Body of a two-door mirrored cabinet for a steamy bathroom wall. Datum: midway between the doors, at their lower edge and front face.

- Doors: 221 x 230 mm, 10 mm thick; 15 mm at the outer edge, from 8 to 198 mm up; 20 mm at top and bottom for 80 mm from the hinge edge, thinning to 10 mm at 200 mm; each starts 3.5 mm from the datum.
- Pivots: 6 mm stems, 5 mm long, beyond 7.5 mm collars 1 mm high, above and below each door; 7.5 mm out, 6 mm back.
- Hinge plates: 51 mm radius, within 9.5 mm of the door's ends; swing 95°. Lugs 8 mm wide at 46 mm radius reach 4.5 mm past the ends and stop 4 mm back, with 92 N.
- Door magnets: 6 x 3 mm, 212 mm out, 6 mm up, 10 mm back.
- Two removable shelves: 203 x 57 x 14 mm, tops 119.5 mm up, 2 kg each.
- Each floor: 2 kg; briefly 10 kg. Top: briefly 5 kg.
- Four 4.2 mm wall screws, 8 mm heads.
- Room: 550 x 400 x 110 mm.
- 50,000 a year.

Pivots, rails, stops and wall fixings all have to hold their places to each other, so I make them in one injection moulding. White HIPS needs no paint and doesn't rust. Walls are 2.3 mm, cored from behind, with 1 degree of draft or more on the deep ones.

The doors get 1.7 mm of gap. A raised seat takes up 0.7 mm of it under each lower collar, so the door rides level. The bearing holes lie across the pull: a side core forms the lower pair, a lifter the upper.

The hinge plates pass through openings in the ledge behind the doors, and lie under the compartments' floors and over their ceilings, clear of the jars. Their lugs run in slots, whose ends have 2.5 mm corners because HIPS yields at about 24 MPa.

Shelves slide on rails and drop behind a ramped hook. Each magnet sits in a cup whose rim stops the door. Two keyholes, 9 mm opening into 5 mm, let one person hang the cabinet; two plain holes below lock it.

CAD program (CadQuery, mm):

```python
"""Shell. The origin is at the cabinet's lower edge, 25.5 mm below the brief's datum; y runs toward the wall, z up."""

import cadquery as cq
from math import radians, sqrt, tan

WALL, SHELL_T = 2, 2.3  # walls of the small mouldings and of the shell
DRAFT = 1
RIB_DRAFT = 0.5
EDGE_R, LEAD_IN = 1, 0.5
SIDES = (-1, 1)
WIDTH, HEIGHT, BACK = 495, 352, 80
FLANGE_Y, FLANGE_R = 69, 9
BODY_W, BODY_BOTTOM, BODY_TOP = 475, 11, 343.5  # at the flange
BODY_DRAFT, TOP_SLOPE = 1.5, 4.5
BODY_R, BLEND_R = 7, 3
HEADER_OUT, HEADER_ROLL = 15, 6
BORDER_Z, BORDER_RISE = 254, 4
PANEL_W, PANEL_TOP, PANEL_R, PANEL_SUNK, PANEL_BLEND = 454, 328, 4, 3.5, 1.5
PANEL_Z, PANEL_RISE = 260, 1
NOTCH_D, NOTCH_Z = 5, 327
DOOR_W, DOOR_H, DOOR_T = 221, 230, 10
DOOR_X, DOOR_Z = 114, 140.5
DOOR_R = 7
GAP = 1.7
OPEN_W, OPEN_H = 2 * (DOOR_X + GAP) + DOOR_W, DOOR_H + 2 * GAP
SILL_Z, ROOF_Z = DOOR_Z - OPEN_H / 2, DOOR_Z + OPEN_H / 2
PIVOT_X, PIVOT_Y, COLLAR_D, COLLAR_H = 7.5, 6, 7.5, 1
PIVOT_D = 6
PIVOT_PLAY = 0.3
BEARING_W, BEARING_T = 10, 4.5  # in sill and roof
QUADRANT_R = 51
LUG_R = 46
LUG_W = 8
LUG_H = 4.5
LUG_PLAY = 1.5
STOP_Y = 4
STOP_R = 2.5
LEDGE_Y, REAR_Y = 24, BACK - SHELL_T
BUFFER_W, BUFFER_Z = 6, 238.5  # upper closing stops
BAY_W, BAY_H, BAY_X, BAY_R = 204, 205, 115, 6
SHELF_D = 57
SHELF_H = 14
SHELF_Z = 145
SHELF_PLAY = 0.5
SEAT_Z = SHELF_Z - SHELF_H + SHELF_D * tan(radians(RIB_DRAFT))  # under the shelf's back rim
HOOK_W, HOOK_H, HOOK_GAP, SHELF_LIFT = 14, 2, 3.5, 3  # a shelf is lifted off its hook and drawn out
RAIL_W, RAIL_T = 7, 2.2  # at the rear wall
RAIL_X = (BAY_W + WALL - RAIL_W) / 2
RAIL_Z = (SEAT_Z - RAIL_T / 2, SHELF_Z + SHELF_LIFT + RAIL_T / 2)
FIX_PITCH, KEYHOLE_Z, ANCHOR_Z = 360, 228, 50
SCREW_HOLE, KEYHOLE_D, KEYHOLE_DROP = 5, 9, 10
GATE_X, GATE_Z, WELL_D, WELL_DEPTH = 30, 185, 14, 1  # a well takes each gate's stub, so that the back lies flat on the wall
MAGNET_X, MAGNET_Z = 98, -109  # from the middle of the door
MAGNET_D, MAGNET_T, MAGNET_PLAY, MAGNET_SUNK, CUP_D = 6, 3, 0.1, 0.2, 8.8


def rise(run, angle):
    return run * tan(radians(angle))


def front(y):
    """An upright plane at y that faces the room."""
    return cq.Workplane("XZ", origin=(0, y, 0))


def edges_at(part, y):
    return part.edges().filter(lambda e: abs(e.Center().y - y) < 0.01)


def block(w, h, r, y0, y1, x=0, z=0, angle=DRAFT):
    """A w x h block with corners of radius r at y0, which narrows by its draft toward y1."""
    outline = cq.Sketch().rect(w, h)
    if r:
        outline = outline.vertices().fillet(r)
    plane = cq.Plane((x, y0, z), (1, 0, 0), (0, y1 - y0, 0))
    return cq.Workplane(plane).placeSketch(outline).extrude(abs(y1 - y0), taper=angle)


def header_recess(t):
    """The room in front of the header's panel, which rolls back to the rim at its lower edge."""
    face_y = t + PANEL_SUNK - HEADER_OUT
    foot, roll = (t, PANEL_Z + t), (face_y, PANEL_Z + PANEL_RISE + t)
    panel = (
        cq.Sketch()
        .polygon([foot, (t, HEIGHT), (face_y, HEIGHT), roll, foot])
        .vertices(cq.selectors.NearestToPointSelector((*roll, 0)))
        .fillet(HEADER_ROLL - t)
    )
    recess = block(
        PANEL_W + 2 * t, 2 * (PANEL_TOP - DOOR_Z + t), PANEL_R + t, t - HEADER_OUT, t, z=DOOR_Z
    ).cut(cq.Workplane("YZ", origin=(-WIDTH / 2, 0, 0)).placeSketch(panel).extrude(WIDTH))
    # The panel blends into its border, whose inner edge is rounded on the show face
    recess = edges_at(recess, face_y).edges(">Z").fillet(PANEL_BLEND + t / 2)
    if t == 0:
        recess = recess.union(block(WIDTH, 2 * HEIGHT, 0, -HEADER_OUT, -HEADER_OUT - WALL, z=DOOR_Z))
        border = recess.faces("|Y").faces(">Y[1]").val()
        recess = recess.newObject(border.innerWires()[0].Edges()).fillet(PANEL_BLEND)
    return recess


def rebate(t):
    """The room that the doors shut into."""
    return block(OPEN_W + 2 * t, OPEN_H + 2 * t, DOOR_R + GAP + t, t, LEDGE_Y + t, z=DOOR_Z)


def shell_form(t):
    """The shell as a solid, t under its show face: 0 is the outside, SHELL_T the hollow behind it."""
    root_y, nose_y, depth = FLANGE_Y + t, t - HEADER_OUT, FLANGE_Y + HEADER_OUT
    # Body, with the header stepped forward
    heel = (root_y, BODY_BOTTOM + t)
    chin, throat = (nose_y, BORDER_Z + BORDER_RISE + t), (t, BORDER_Z + t)
    side = (
        cq.Sketch()
        .polygon([
            heel, (root_y, BODY_TOP - t), (nose_y, BODY_TOP - t - rise(depth, TOP_SLOPE)),
            chin, throat, (t, BODY_BOTTOM + t + rise(FLANGE_Y, BODY_DRAFT)), heel,
        ])
        .vertices(cq.selectors.NearestToPointSelector((*chin, 0)))
        .fillet(HEADER_ROLL - t)
        .reset()
        .vertices(cq.selectors.NearestToPointSelector((*throat, 0)))
        .fillet(EDGE_R + t)
    )
    root_x = BODY_W / 2 - t
    nose_x = root_x - rise(depth, BODY_DRAFT)
    plan = (
        cq.Workplane("XY")
        .polyline([(-root_x, root_y), (-nose_x, nose_y), (nose_x, nose_y), (root_x, root_y)])
        .close()
        .extrude(HEIGHT)
    )
    form = cq.Workplane("YZ", origin=(-WIDTH / 2, 0, 0)).placeSketch(side).extrude(WIDTH).intersect(plan)
    form = form.edges().filter(lambda e: e.BoundingBox().ylen > depth / 2).fillet(BODY_R - t)
    form = form.faces("<Y").edges(">Z").fillet(BLEND_R - t)
    # Wall flange
    form = form.union(
        block(WIDTH - 2 * t, HEIGHT - 2 * t, FLANGE_R - t, BACK, root_y, z=HEIGHT / 2, angle=BODY_DRAFT)
    )
    flange = form.faces("|Y").faces(">Y[-2]").val()
    form = form.newObject(flange.outerWire().Edges()).fillet(BLEND_R - t)
    flange = form.faces("|Y").faces(">Y[-2]").val()
    form = form.newObject(flange.innerWires()[0].Edges()).fillet(BLEND_R + t)
    form = form.cut(header_recess(t)).cut(rebate(t))
    # Two compartments
    for x in (-BAY_X, BAY_X):
        form = form.cut(block(BAY_W + 2 * t, BAY_H + 2 * t, BAY_R + t, LEDGE_Y + t, REAR_Y + t, x, DOOR_Z))
    return form


def hinge_windows():
    """Openings in the ledge for the quadrants, and slots in sill and roof for their lugs"""
    back, sill, floor = LEDGE_Y + SHELL_T, SILL_Z + rise(LEDGE_Y, DRAFT), DOOR_Z - BAY_H / 2 - SHELL_T
    inner, outer = (LUG_R + s * (LUG_W / 2 + LUG_PLAY) for s in SIDES)
    slot = (
        cq.Sketch()
        .polygon([
            (inner, STOP_Y), (outer, STOP_Y), (outer + rise(back, DRAFT), back),
            (sqrt(inner ** 2 - (back - PIVOT_Y) ** 2), back), (inner, STOP_Y),
        ])
        .vertices("<Y")
        .fillet(STOP_R)
    )
    return (
        cq.Workplane("YZ")
        .polyline([(LEDGE_Y, sill), (back, sill - EDGE_R), (back, floor), (LEDGE_Y, floor)])
        .close()
        .extrude(PIVOT_X + QUADRANT_R + GAP)
        .union(cq.Workplane("XY", origin=(PIVOT_X, 0, sill)).placeSketch(slot).extrude(-LUG_H))
        .cut(rebate(0))
        .mirror("YZ", union=True)
        .mirror("XY", (0, 0, DOOR_Z), union=True)
    )


def shell_windows():
    # Notch in the flange's rim
    notch = (
        cq.Workplane("YZ", origin=(-WIDTH / 2 - 1.5 * SHELL_T, BACK, NOTCH_Z))
        .circle(NOTCH_D / 2)
        .extrude(3 * SHELL_T)
    )
    windows = hinge_windows().union(notch)
    # Windows behind the shelf hooks
    for x in (-BAY_X, BAY_X):
        windows = windows.union(
            block(HOOK_W + WALL, 2 * HOOK_H, 0, BACK, REAR_Y - HOOK_GAP, x, SEAT_Z + HOOK_H - SHELF_PLAY, 3 * DRAFT)
        )
    return windows


def bearing_holes(end):
    """Two holes in the roof (end 1), or in the sill (end -1) and the bottom wall, which they drain"""
    foot, top = (ROOF_Z - GAP, ROOF_Z + BEARING_T) if end > 0 else (0, SILL_Z + GAP)
    return (
        cq.Workplane("XY", origin=(0, 0, foot))
        .pushPoints([(s * PIVOT_X, PIVOT_Y) for s in SIDES])
        .circle((PIVOT_D + PIVOT_PLAY) / 2 + (0 if end > 0 else rise(top, RIB_DRAFT)))
        .extrude(top - foot, taper=RIB_DRAFT)
    )


def shelf_hook():
    """A ramped tooth on the rear wall, behind which a shelf's back rim drops"""
    tooth, foot = REAR_Y - HOOK_GAP, SEAT_Z - SHELF_PLAY - WALL
    return (
        block(HOOK_W, WALL + SHELF_PLAY + HOOK_H, 0, REAR_Y, tooth - 2 * HOOK_H, z=(foot + SEAT_Z + HOOK_H) / 2)
        .faces("<Y")
        .edges(">Z")
        .chamfer(HOOK_H + SHELF_PLAY)
    )


def magnet_pocket(floor_y):
    """A seat for a magnet, open at the door's back, and cored on to the wall at floor_y"""
    plane = cq.Plane((0, DOOR_T, 0), (1, 0, 0), (0, floor_y - DOOR_T, 0))
    core = cq.Workplane(plane).circle(MAGNET_D / 2 - 2 * LEAD_IN).extrude(abs(floor_y - DOOR_T), taper=DRAFT)
    return (
        cq.Workplane(plane)
        .circle((MAGNET_D + MAGNET_PLAY) / 2)
        .extrude(MAGNET_T + MAGNET_SUNK)
        .union(core)
    )


shell = shell_form(0)
shell = edges_at(shell, REAR_Y).fillet(EDGE_R)
shell = (
    edges_at(shell, 0)
    .filter(lambda e: abs(e.Center().x) < (OPEN_W + EDGE_R) / 2
            and abs(e.Center().z - DOOR_Z) < (OPEN_H + EDGE_R) / 2)
    .fillet(EDGE_R)
)
shell = shell.cut(shell_form(SHELL_T))
for side in SIDES:
    # Shelf rails and hook
    for x in (BAY_X - RAIL_X, BAY_X + RAIL_X):
        for z in RAIL_Z:
            shell = shell.union(block(RAIL_W, RAIL_T, 0, REAR_Y, LEDGE_Y + EDGE_R, side * x, z, RIB_DRAFT))
    shell = shell.union(shelf_hook().translate((side * BAY_X, 0, 0)))
    # Closing stop and magnet cup on the ledge
    shell = shell.union(
        block(BUFFER_W, SHELL_T, 0, LEDGE_Y, DOOR_T, side * (OPEN_W + SHELL_T - BUFFER_W) / 2, BUFFER_Z)
    )
    cup_x, cup_z = side * (DOOR_X + MAGNET_X), DOOR_Z + MAGNET_Z
    cup = front(LEDGE_Y).moveTo(cup_x, cup_z).circle(CUP_D / 2).extrude(LEDGE_Y - DOOR_T, taper=RIB_DRAFT)
    shell = shell.union(cup).cut(magnet_pocket(LEDGE_Y).translate((cup_x, 0, cup_z)))
    # Bearing bosses under the sill and over the roof
    for z in (SILL_Z - BEARING_T + WALL, ROOF_Z + BEARING_T - WALL):
        shell = shell.union(
            block(BEARING_W, 2 * WALL, 0, SHELL_T, PIVOT_Y + BEARING_W / 2, side * PIVOT_X, z, RIB_DRAFT)
        )
    # Level seat for the lower collar, run back to the ledge
    seat_h = 2 * (GAP - COLLAR_H)
    spread = 2 * rise(LEDGE_Y - PIVOT_Y, RIB_DRAFT)
    shell = shell.union(
        cq.Workplane("XY", origin=(side * PIVOT_X, PIVOT_Y, SILL_Z - seat_h / 2))
        .circle(COLLAR_D / 2)
        .extrude(seat_h)
    )
    shell = shell.union(
        block(COLLAR_D + spread, seat_h + spread, 0, LEDGE_Y, PIVOT_Y, side * PIVOT_X, SILL_Z, RIB_DRAFT)
    )
    # Gate well in the back of the rear wall, which keeps its thickness
    bump, well = (
        front(y).moveTo(side * GATE_X, GATE_Z).circle(d / 2 + WELL_DEPTH).extrude(WELL_DEPTH, taper=45)
        for y, d in ((REAR_Y, WELL_D + WALL), (BACK, WELL_D))
    )
    shell = shell.union(bump).cut(well)
    # Keyhole and lower screw hole
    fix_x = side * FIX_PITCH / 2
    shell = (
        shell
        .cut(front(BACK).moveTo(fix_x, KEYHOLE_Z - KEYHOLE_DROP / 2)
             .slot2D(KEYHOLE_DROP + SCREW_HOLE, SCREW_HOLE, 90).extrude(SHELL_T))
        .cut(front(BACK).moveTo(fix_x, KEYHOLE_Z - KEYHOLE_DROP).circle(KEYHOLE_D / 2).extrude(SHELL_T))
        .cut(front(BACK).moveTo(fix_x, ANCHOR_Z).circle(SCREW_HOLE / 2).extrude(SHELL_T))
    )
shell = shell.cut(shell_windows()).cut(bearing_holes(-1)).cut(bearing_holes(1))

result = shell
```
